Design the wing of a 68 kg underwater glider; 24 a year, one design for both sides.

Datum: the hull's centreline, and a station x = 0 at the middle of the root, forward positive. A saddle on the hull grips the root from 135 to 208 mm out; it is 270 mm long and its flange 16 mm thick. We cut its slot to your root. Eight M4 screws pass through at x = ±25 and ±75, in rows 152 and 191 mm out. A zinc anode with an M5 stud screws into the wing from below at x = 0, 171.5 mm out.

The tip may reach 1,150 mm out. The glider's centre of gravity is at x = +75, and the lift should act well behind it. In a glide the two wings carry only about 2 N at 0.3 m/s, but a wave can push up with 100 N at 600 mm out. Hands will hold the edges. The screw pattern is symmetrical, so prevent wrong fitting.

With 2 N to carry, a flat plate does: outside the saddles the pair has 0.33 m², a lift coefficient of only 0.13 at 0.3 m/s. The wave sets the thickness. At the outer screw row 4 mm of 6061 sees 100 x 409/619 = 66 MPa; 3 mm would bend more than twice as far.

The chord runs from 250 mm at the root to 155 mm at the tip, 1,032 mm out. The leading edge sweeps back 160 mm and the trailing edge 65 mm, which puts the lift near x = 0, 75 mm behind the centre of gravity.

The outline and the 4.5 mm screw holes are laser-cut, with no tool to pay for. The same plate turned over serves the other side. A 15 mm clip off the root's leading corner, matched in the slot, stops it going in upside down. Edges are broken by 0.5 mm for the hands, and the plate is anodised and painted. The anode's hole is tapped after that, so that the stud meets bare metal: through an anodised thread the zinc might not protect the wing.

CAD program (FreeCAD, mm):

```python
"""Wing, as it lies on the port side: x runs forward and y out from the hull's centreline; z = 0 is the plate's underside, 2 mm below that line."""

import FreeCAD as App
import Part
from FreeCAD import Vector

EDGE_BREAK = 0.5  # on the cut edges, which a hand meets
WING_T, ROOT_CHORD, TIP_CHORD, HALF_SPAN, TIP_TRAIL = 4, 250, 155, 1032, -190
WING_IN = 135
WING_CLIP = 15  # off the root's leading corner, so that a wing can't go in upside down
WING_ANODE = (0, 171.5)
SADDLE_OUT = 208
WING_BOLTS = [(x, y) for y in (152, 191) for x in (-75, -25, 25, 75)]
CLEAR = {3: 3.4, 4: 4.5, 5: 5.5, 10: 10.5}


def bore(d, x, y):
    return Part.makeCylinder(d / 2, WING_T, Vector(x, y, 0))


def outline(points, radius=0):
    corners = [Vector(x, y, 0) for x, y in points]
    plate = Part.Face(Part.makePolygon(corners + corners[:1])).extrude(Vector(0, 0, WING_T))
    if radius:
        upright = [e for e in plate.Edges if abs(e.CenterOfMass.z - WING_T / 2) < 0.01]
        plate = plate.makeFillet(radius, upright)
    return plate


def wing_shape():
    half = ROOT_CHORD / 2
    return outline([
        (half - WING_CLIP, WING_IN),
        (half, WING_IN + WING_CLIP),
        (half, SADDLE_OUT),
        (TIP_TRAIL + TIP_CHORD, HALF_SPAN),
        (TIP_TRAIL, HALF_SPAN),
        (-half, SADDLE_OUT),
        (-half, WING_IN),
    ], 2)


wing = wing_shape()
rims = [e for e in wing.Edges if abs(e.CenterOfMass.z - WING_T / 2) > WING_T / 4]
wing = wing.makeChamfer(EDGE_BREAK, rims)
wing = wing.cut([bore(CLEAR[4], x, y) for x, y in WING_BOLTS] + [bore(5, *WING_ANODE)])

result = wing
Part.show(result)
```
